The touchscreen on top of our robot lies under a window in the plastic cap. Two supports, left and right, must press it up against the cap. Each spans the screen from front to rear.

Start from the front fixing point, a level seat facing down with an M4 thread. The rear seat is the same kind, 155.5 mm further back and 52 mm higher. The screen's back slopes up to the rear at 15.5 degrees; it passes 14.7 mm above the front seat and 5.9 mm above the rear one. Between support and screen go two foam pads, 30 x 20 mm and 3 mm thick, which should be squeezed to 2 mm.

A guest may press the glass with 50 N right over one support, and the screen must not sink visibly. Electronics begin 12 mm below the front seat. 4,000 a year.

Stiffness decides this one. If the support gives more than the foam's 1 mm of squeeze, the screen comes loose from the cap. A strip of S235, 20 mm wide and 3 mm thick, taken as a straight beam over 155.5 mm, sinks 0.4 mm under 50 N and sees about 65 MPa. In 2 mm sheet it would sink 1.4 mm.

The strip follows its neighbours. A level foot lies under the front seat, a short upright step lifts it, and the long middle runs parallel to the screen, 2 mm below its back. A last bend levels it under the rear seat. So both pads are squeezed alike, although the seats differ in height.

Each foot has one 4.5 mm hole for an M4 screw from below. Laser cutting and bending suit so simple a strip, and zinc plating finishes it. The same piece serves left and right.

CAD program (FreeCAD, mm):

```python
"""Screen strap. Holds the touchscreen up against the cap through two foam pads.

y runs to the rear and z up; the middle of the front seat lies at x = 0, y = -109, z = 906.
"""

import math
import FreeCAD as App
import Part
from FreeCAD import Vector

WALL = 3
PLATEAU_FRONT = (-102, 932)
PLATEAU_BACK = (42, 972)
PLATE = 3
STRAP_W = 20
STRAP_SQUEEZED = 2
STRAP_FEET = [(-109, 906), (46.5, 958)]  # y, z
CLEAR = {3: 3.4, 4: 4.5, 5: 5.5, 6: 6.6}
SIDES = (1, -1)


def rounded(points):
    """A face through corners (point, radius)."""
    ends, edges = [], []
    for k, (here, radius) in enumerate(points):
        a = (points[k - 1][0] - here).normalize()
        b = (points[(k + 1) % len(points)][0] - here).normalize()
        half = a.getAngle(b) / 2
        leg = radius / math.tan(half)
        middle = here + (a + b).normalize() * (radius / math.sin(half) - radius) if radius else None
        ends.append((here + a * leg, middle, here + b * leg))
    for k, (start, middle, end) in enumerate(ends):
        if (start - ends[k - 1][2]).Length > 1e-6:
            edges.append(Part.LineSegment(ends[k - 1][2], start).toShape())
        if middle is not None:
            edges.append(Part.Arc(start, middle, end).toShape())
    return Part.Face(Part.Wire(edges))


def folded(line, thickness, x):
    """The section at x of a sheet folded along this middle line (y, z), with an inside radius of one thickness."""
    points = [Vector(x, y, z) for y, z in line]
    ways = [(b - a).normalize() for a, b in zip(points, points[1:])]
    lefts, flanks = [Vector(0, -w.z, w.y) for w in ways], []
    for side in SIDES:
        shift = side * thickness / 2
        flank = [(points[0] + lefts[0] * shift, 0)]
        for k in range(1, len(points) - 1):
            mitre = (lefts[k - 1] + lefts[k]) * (1 / (1 + lefts[k - 1].dot(lefts[k])))
            inside = ways[k - 1].cross(ways[k]).x * side > 0
            flank.append((points[k] + mitre * shift, thickness * (1 if inside else 2)))
        flanks.append(flank + [(points[-1] + lefts[-1] * shift, 0)])
    return rounded(flanks[1] + flanks[0][::-1])


def holes(points, d, z, depth=6):
    return [Part.makeCylinder(d / 2, 2 * depth, Vector(x, y, z - depth)) for x, y in points]


def plateau_z(y):
    return PLATEAU_FRONT[1] + (y - PLATEAU_FRONT[0]) * (PLATEAU_BACK[1] - PLATEAU_FRONT[1]) / (PLATEAU_BACK[0] - PLATEAU_FRONT[0])


TOUCH_T = 6

(front, low), (back, high) = STRAP_FEET
slope, knee = plateau_z(1) - plateau_z(0), front + 15
# height from the middle of the sheet up to the plateau
drop = 1.05 * WALL + (TOUCH_T + STRAP_SQUEEZED + PLATE / 2) * math.hypot(1, slope)


def level(y):
    return plateau_z(y) - drop


low, high = low - PLATE / 2, high - PLATE / 2
line = [(front - 7, low), (knee, low), (knee, level(knee)), ((high - level(0)) / slope, high), (back + 7, high)]
strap = folded(line, PLATE, -STRAP_W / 2).extrude(Vector(STRAP_W, 0, 0))

result = strap.cut(holes([(0, front)], CLEAR[4], low) + holes([(0, back)], CLEAR[4], high))
Part.show(result)
```
